We need the seal between a transformer tank and its cover. The tank's rim is a rolled curl, round in section with a radius of 6.5 mm, its centre on a circle of 279 mm radius. The cover's lip lies over it and slopes down outward at 30°, so the line square to the lip through the curl's centre leans 30° outward from upright. Closed against a hard stop, the coated faces are 4.4 mm apart on that line. The lip ends at a radius of 290 mm; stay inside that.

One clamp band closes the joint with a pull of only about 4 kN. The seal sees hot mineral oil and its vapour, 0.7 bar from inside, and weather from -20 to 40 °C. It has to stay on the curl by itself while the cover comes down. 1,000 a year.

The stop fixes the gap, so the seal's thickness sets the squeeze. I make it 5.7 mm on the centreline: 5.7 - 4.4 = 1.3 mm, or 23%. The band has little pull to give, so the rubber is soft, 50 Shore A, and it is nitrile because of the oil.

The section is 9 mm wide and leans 30° outward, so that the lip comes down square on its top and doesn't push it sideways. Its foot is hollowed to the curl's 6.5 mm radius, which lets the ring sit on the rim unaided. The top corners are rounded by 2 mm, and its outer edge stays within the lip's 290 mm.

A strip cut from flat sheet would have neither the hollow foot nor the lean, and would need a joint. I mould the ring in one piece in a two-part mould, with the flash on the flanks, away from both sealing faces.

CAD program (FreeCAD, mm):

```python
"""Cover gasket. Of 50 Shore A. It sits on the curl, square to the cover's lip.
Its origin is on the tank's axis at the middle height of the clamp band, 4.33 above the curl's centre; z points up."""

from math import cos, radians, sin, sqrt, tan

import FreeCAD as App
import Part
from FreeCAD import Vector

TANK_R = 275
WALL = 2.5
BORE_R = TANK_R - WALL
BAND_R = 297
BAND_T = 2.5
BAND_NOSE = 5
BAND_SLOPE = 30
CURL_R = 6.5
GASKET_GAP, VEE_COATS, GASKET_SQUEEZE = 5, 0.6, 1.3  # the gap is between bare metal
NOSE_R = BAND_R - BAND_T - BAND_NOSE
CURL_AT_R = BORE_R + CURL_R


def band_half(r):
    """Half the height inside the band's vee at a radius."""
    return BAND_NOSE / cos(radians(BAND_SLOPE)) + (NOSE_R - r) * tan(radians(BAND_SLOPE))


CURL_Z = CURL_R / cos(radians(BAND_SLOPE)) - band_half(CURL_AT_R)

centre, top = Vector(0, CURL_AT_R, CURL_Z), CURL_R + GASKET_GAP - VEE_COATS + GASKET_SQUEEZE
half_width, corner_r = 4.5, 2
foot = sqrt(CURL_R**2 - half_width**2)  # where the sides meet the curl


def at(u, v):
    """A point of the section, from the curl's centre."""
    return centre + Vector(0, u, v)


# The section is drawn upright, then leant over to the band's slope
flat = half_width - corner_r
shoulder = top - corner_r
crown = corner_r * sin(radians(45))
edges = [
    Part.Arc(at(-half_width, foot), at(0, CURL_R), at(half_width, foot)),
    Part.LineSegment(at(half_width, foot), at(half_width, shoulder)),
    Part.Arc(at(half_width, shoulder), at(flat + crown, shoulder + crown), at(flat, top)),
    Part.LineSegment(at(flat, top), at(-flat, top)),
    Part.Arc(at(-flat, top), at(-flat - crown, shoulder + crown), at(-half_width, shoulder)),
    Part.LineSegment(at(-half_width, shoulder), at(-half_width, foot)),
]
section = Part.Face(Part.Wire([edge.toShape() for edge in edges]))
section.rotate(centre, Vector(1, 0, 0), -BAND_SLOPE)
gasket = section.revolve(Vector(0, 0, 0), Vector(0, 0, 1), 360)

result = gasket
Part.show(result)
```
